A push rod joins a servo's horn to a finger's crank in a prosthetic hand, 10 a year. Its pivots are 40 mm apart, both on parallel 10 mm arms that come within 22° of the rod's line, where it carries 48 N both ways. Measured outward from the finger's middle plane, the horn is 1.5 mm thick with its outer face at 6.6 mm, and has a hole for a 2 mm pin. Its hub, 3.6 mm in radius, reaches in to 2.9 mm; with the finger open, the hub's centre lies 4.8 mm from the line between the rod's pivots. On the crank the rod turns on a 3 mm sleeve between 7.0 and 9.5 mm, under a screw head. Near that end only the lane outside 7.2 mm is free. The knuckle's fork eye, 3.8 mm in radius, lies in the same lane, and with the finger closed the line between the rod's pivots passes 3.7 mm from its centre.

A straight rod would run into the horn's hub and the knuckle's eye. I bow it 3 mm away. With a half depth of 2.7 mm its edge then passes 3.7 + 3 − 2.7 = 4.0 mm from the centre, 0.2 mm clear of the eye. From the hub's centre it is 4.8 + 3 − 2.7 = 5.1 mm, 1.5 mm clear of the hub.

At the horn the rod is 6 mm wide and slotted 1.9 mm, a clevis that loads the pin on both sides. Toward the crank it has to thin to 2 mm to stay in its lane. It tapers over 14 mm, and a 1.2 mm rib on the outside backs the thin part, stopping short of the screw's head.

The worst section is just behind the rib, 2.4 × 5.4 mm. There 48 N gives 4 MPa direct, 12 from the bow and 5 from the sideways offset, about 21 MPa. A small bevel on the outer edge adds a little.

It is ABS, filament printed with the clevis upright, so the layers run along the rod. The crank's eye is drilled 3.1 mm.

The part in build123d (millimetres):

```python
"""Index rod: x runs from the horn's pivot to the crank's; y = 0 is the finger's middle plane, and outward is -y."""

import math
from build123d import *

TIGHT = 2
SLEEVE_RUN = 3.1  # drilled: turns on a rod's sleeve
LEAD_IN = 0.3
PLAY = 0.2  # between printed faces that slide
HORN_R = 10
HORN_T = 1.5
FORK = (7.2, 9.2)  # knuckle fork and push rod
HORN_FACE = 6.6  # outer face of the horn
EYE = 2.8


def polar(radius, degrees, centre=(0, 0)):
    return (centre[0] + radius * math.cos(math.radians(degrees)), centre[1] + radius * math.sin(math.radians(degrees)))


KNUCKLE_Z, FINGER_PITCH, STAGGER = 28, 21.5, 10
PAIRS = {"Thumb side": (117.5, -18.5, -1), "Far side": (108, 46.5, 1)}  # outer knuckle x and y, outward
HIGH_SERVO, LOW_SERVO = (-40, 28.3), (-46, 15.5)  # outputs, from the outer knuckle and the floor
OUTER_ROD, INNER_ROD, CLEVIS_DEPTH, ROD_RIB = (3, 2.7, 25, 14, 27.5), (2.4, 2.4, 20, 2, 0), 12, 1.2
FINGERS = [("index", "Thumb side", False, 10), ("middle", "Thumb side", True, 8.5), ("ring", "Far side", True, 7.5), ("little", "Far side", False, 7.5)]


def outline(*eyes):
    """A flat shape stretched anticlockwise round circles (x, y, radius); radius 0 is a corner, a negative one a hollow."""
    after = eyes[1:] + eyes[:1]
    normals = [math.degrees(math.atan2(b[1] - a[1], b[0] - a[0]) - math.acos((a[2] - b[2]) / math.dist(a[:2], b[:2]))) for a, b in zip(eyes, after)]
    edges = []
    for k, (a, b) in enumerate(zip(eyes, after)):
        if a[2]:
            turn = (normals[k] - normals[k - 1]) % 360 - 360 * (a[2] < 0)
            edges.append(Edge.make_three_point_arc(*(polar(a[2], normals[k - 1] + turn * t, a) for t in (0, 0.5, 1))))
        edges.append(Edge.make_line(polar(a[2], normals[k], a), polar(b[2], normals[k], b)))
    return Face(Wire(edges))


def contour(*runs, corner=0):
    """A flat shape from runs of points: each run is a smooth curve, and straight lines join them; corners are blended over this reach."""
    edges = []
    for run, following in zip(runs, runs[1:] + runs[:1]):
        if len(run) > 1:
            edges.append(Edge.make_spline([Vector(p) for p in run]) if len(run) > 2 else Edge.make_line(*run))
        edges.append(Edge.make_line(run[-1], following[0]))
    if corner:
        kept = [edge.trim(cut, 1 - cut) for edge in edges for cut in [min(corner / edge.length, 0.4)]]
        edges = [e for k, edge in enumerate(edges) for e in (Edge.make_bezier(kept[k - 1] @ 1, edge @ 0, kept[k] @ 0), kept[k])]
    return Face(Wire(edges))


def patch(x0, x1, y0, y1):
    return outline((x0, y0, 0), (x1, y0, 0), (x1, y1, 0), (x0, y1, 0))


def disc(centre, radius):
    return Pos(*centre) * Face(Wire.make_circle(radius))


def layer(shape, plane, span, mode, at):
    """Extrudes a flat shape from one offset of a plane to another."""
    start = at * plane.offset(min(span)).location
    extrude(start * shape, amount=abs(span[1] - span[0]), dir=Plane(start).z_dir, mode=mode)


def across(shape, span, mode=Mode.ADD, at=Location()):
    """A side view (x, z), from y to y; one number is a half width."""
    y0, y1 = span if isinstance(span, tuple) else (-span, span)
    layer(shape, Plane.XZ, (-y0, -y1), mode, at)


def along(shape, span, mode=Mode.ADD, at=Location()):
    """An end view (y, z), from x to x."""
    layer(shape, Plane.YZ, span, mode, at)


def upright(shape, span, mode=Mode.ADD, at=Location()):
    """A plan (x, y), from z to z."""
    layer(shape, Plane.XY, span, mode, at)


def pin_hole(spot, d, span, at=Location()):
    """A hole across, with a lead-in at both mouths."""
    y0, y1 = span if isinstance(span, tuple) else (-span, span)
    across(disc(spot, d / 2), (y0 - 1, y1 + 1), Mode.SUBTRACT, at)
    with Locations(*[at * Pos(spot[0], y, spot[1]) * Rot(turn, 0, 0) for y, turn in ((y0, -90), (y1, 90))]):
        Cone(d / 2 + LEAD_IN, d / 2 - LEAD_IN, 2 * LEAD_IN, align=(Align.CENTER, Align.CENTER, Align.MIN), mode=Mode.SUBTRACT)


def lane(pair, inner):
    """Knuckle x and y of a finger, and the side on which its push rod lies."""
    x, y, outward = PAIRS[pair]
    return (x + STAGGER, y - outward * FINGER_PITCH, -outward) if inner else (x, y, outward)


def servo_offset(inner):
    """A finger's servo output, from its knuckle."""
    x, z = LOW_SERVO if inner else HIGH_SERVO
    return (x - STAGGER * inner, z - KNUCKLE_Z)


def push_rod(length, side, sizes):
    """Bowed to pass the horn's hub and the knuckle; a clevis takes the horn, a flat eye turns on a sleeve that is screwed tight to the crank"""
    bow, half, thin, taper, bevel = sizes
    bend, neck, eye = min(HORN_R - 2, length / 3), max(length - thin, CLEVIS_DEPTH + 1), EYE + LEAD_IN
    width = (FORK[1] - 6, FORK[1])
    with BuildPart() as part:
        spine = [(0, 0, EYE), (bend, -bow, half), (length - bend, -bow, half), (length, 0, eye)]
        for a, b in zip(spine, spine[1:]):
            across(outline(a, b), (width[0], width[1] + ROD_RIB))
        for ends in ((-eye, bevel or CLEVIS_DEPTH / 2), (length - eye, length + 2 * eye)):
            across(patch(*ends, -10, 10), (FORK[1], FORK[1] + 2 * ROD_RIB), Mode.SUBTRACT)
        if bevel:  # on the outer edge, which passes close to the shell on the back of the hand
            along(outline((FORK[1] - 0.7, -bow - half, 0), (FORK[1], -bow - half, 0), (FORK[1], 2 - bow - half, 0)), (-eye, bevel), Mode.SUBTRACT)
        upright(contour([(neck, 0)], [(length + 5, 0)], [(length + 5, FORK[0])], [(neck + taper, FORK[0])], [(neck, width[0])]), (-10, 10), Mode.SUBTRACT)
        across(outline((-5, -8, 0), (CLEVIS_DEPTH - 6, -8, 0), (CLEVIS_DEPTH, 5, 0), (-5, 5, 0)), (HORN_FACE - HORN_T - PLAY, HORN_FACE + PLAY), Mode.SUBTRACT)
        pin_hole((0, 0), TIGHT, width)
        pin_hole((length, 0), SLEEVE_RUN, FORK)
        if side < 0:
            mirror(about=Plane.XZ, mode=Mode.REPLACE)
    return part.part


number = 0

_, pair, inner, _ = FINGERS[number]

result = push_rod(math.hypot(*servo_offset(inner)), lane(pair, inner)[2], INNER_ROD if inner else OUTER_ROD)
```
